Someone will pull on this motor's power cable, and its connections inside must not feel it. The strain relief has to stand 100 N. You design the upper half of the clamp.

The cable's jacket is 7.5 across. It lies on a plastic bed on the motor's flat aluminium top, 6.6 wide, with a groove whose bottom is 2.1 above that surface. The groove's radius is 3.4 about a point 5.5 up.

Two M3 threads flank the cable, 8 to either side. In line with them a rib, 0.9 wide and 0.3 high, crosses the bed's groove and bites into the jacket. Measured along the cable from their line, there is room for 3.4 forward and 3.3 rearward. The roof above is at 11.5. Two posts, 8.8 across, stand 14.3 to either side and 4.3 rearward.

It is dry there, about 85 C. We build 10,000 motors a year with one clamp each.

A steady squeeze at 85 C calls for steel, as a plastic strap would creep and let go. The saddle is a hat-shaped strip of 0.8 mm DC01, blanked with its holes, formed on a multi-slide and zinc-plated.

Its feet stop on the aluminium, so the shape sets the grip and not the screwdriver. Inside it is 6.8 wide, and the crown lies 8.9 above the surface. With the groove's bottom at 2.1 that also leaves 6.8 in height, so the 7.5 mm jacket is squeezed by 0.7 both ways. Over the rib the height is only 6.5, and the squeeze there is 1.0. The legs pass the bed with 0.1 a side. Whether this holds 100 N needs a pull test.

The crown's inner corners have a 3 mm radius, so they press on the jacket without cutting it.

The strip is 6.2 wide, within the 6.7 available. The feet have round ends, which just clear the posts. The top is at 9.7, below the roof.

CAD program (CadQuery, mm):

```python
"""Cable saddle."""

import math
import cadquery as cq

M3_CLEAR = 3.4
POWER_CABLE_Z = 5.5
SADDLE_T = 0.8
SADDLE_W = 6.2
SADDLE_SCREW_X = 8
SADDLE_GRIP_D = 6.8
SADDLE_CROWN_R = 3
SADDLE_FOOT_R = 0.5


def mirrored(half):
    """A closed outline from its right half."""
    return half + [(-x, y) for x, y in reversed(half) if x]


SADDLE_POINTS = [(-SADDLE_SCREW_X, 0), (SADDLE_SCREW_X, 0)]
SADDLE_TOP = POWER_CABLE_Z + SADDLE_GRIP_D / 2

leg, toe = SADDLE_GRIP_D / 2, SADDLE_SCREW_X + SADDLE_W / 2
half = [(leg, SADDLE_TOP), (leg, 0), (toe, 0), (toe, SADDLE_T), (leg + SADDLE_T, SADDLE_T), (leg + SADDLE_T, SADDLE_TOP + SADDLE_T)]

hat = cq.Workplane("XZ").polyline(mirrored(half)).close().extrude(SADDLE_W / 2, both=True)
for k, radius in ((0, SADDLE_CROWN_R), (1, SADDLE_FOOT_R + SADDLE_T), (4, SADDLE_FOOT_R), (5, SADDLE_CROWN_R + SADDLE_T)):
    hat = (
        hat.edges("|Y")
        .filter(lambda e: math.dist((abs(e.Center().x), e.Center().z), half[k]) < 0.01)
        .fillet(radius)
    )

plan = (
    cq.Workplane("XY")
    .slot2D(2 * toe, SADDLE_W)
    .pushPoints(SADDLE_POINTS)
    .circle(M3_CLEAR / 2)
    .extrude(2 * SADDLE_TOP)
)

result = hat.intersect(plan)
```
